This plug keeps the sea out of a float for a year, then has to leave in one stroke so that the float sinks. Datum: the seat in the hull's bottom cap, z into the hull, in mm.

- On the sea side a recess 22 across runs from the seat to z = −11; its last 2 flare out at 20°. Inside the seat is a port 15 across.
- A nylon screw with a smooth 5 mm shoulder passes through the plug. A 15 mm washer on it supports the plug at z = −2.5. Creep may let it down by 0.6.
- A spring, 13 outside and 10.2 inside, pushes outwards at z = 6 with 43 N, and loses 3.6 N per millimetre.
- The screw may stand off centre, up to whatever side play the plug has.
- It must be tight at 0.5 bar.
- Yearly need: 1,500.

A face seal would open as the screw creeps, so the plug seals on its sides. It is pressed in EPDM of 70 Shore and greased.

The body is 21.2 across and can move 0.4 sideways in the recess. A skirt 1.6 thick reaches 2.5 towards the sea and ends in a lip 23.4 across, squeezed by 0.7 a side. That is more than the side play, so it stays tight off centre. The sea presses on the skirt's inside and pushes the lip outwards.

The lip has about 4 mm of straight recess to travel, far more than the creep. When it leaves, after 4.5 mm, the spring still gives 27 N against an estimated 15 N of drag.

The bore is 4.6 on the 5 mm shoulder, which seals the screw. The nose tapers from 14.2 to 13.2 to slip out of the port, and a 9.6 mm pilot centres the spring. The mould parts at the skirt's end face, off the sealing band.

The model, in FreeCAD:

```python
"""Stopper. 70 Shore, greased. Its skirt seals radially in the cap's recess and its bore on the screw's smooth shoulder, whatever the screw's length; the flange only seats it.
The skirt is squeezed by more than the stopper's side play, so it stays tight where the screw stands off centre.
Here z = 0 is the flange's face towards the sea, 2.5 outside the seat in the cap; z points into the hull."""

import FreeCAD as App
import Part
from FreeCAD import Vector

LEAD_IN = 0.5
RECESS_D = 22
PORT_D = 15
STOPPER_FLANGE, STOPPER_NOSE_L, STOPPER_PLAY, STOPPER_BORE = 2.5, 6, 0.8, 4.6
SKIRT_L, SKIRT_T, SKIRT_SQUEEZE = 2.5, 1.6, 0.7
SPRING_PILOT_D, STOPPER_PILOT_H = 9.6, 3
SPRING_D = 13


def half_section(points):
    """The face that a turned piece is revolved from."""
    corners = [Vector(x, 0, z) for x, z in points]
    return Part.Face(Part.makePolygon(corners + corners[:1]))


bore, pilot, seat = STOPPER_BORE / 2, SPRING_PILOT_D / 2, STOPPER_FLANGE + STOPPER_NOSE_L
rim, lip = (RECESS_D - STOPPER_PLAY) / 2, RECESS_D / 2 + SKIRT_SQUEEZE
stopper = half_section([(bore, 0), (rim - SKIRT_T, 0), (lip - SKIRT_T, -SKIRT_L), (lip, -SKIRT_L), (lip, LEAD_IN - SKIRT_L), (rim, LEAD_IN), (rim - 0.1, STOPPER_FLANGE),
                        ((PORT_D - STOPPER_PLAY) / 2, STOPPER_FLANGE), (SPRING_D / 2 + 0.1, seat), (pilot, seat), (pilot - 0.3, seat + STOPPER_PILOT_H),
                        (bore, seat + STOPPER_PILOT_H)]).revolve(Vector(0, 0, 0), Vector(0, 0, 1), 360)

result = stopper
Part.show(result)
```
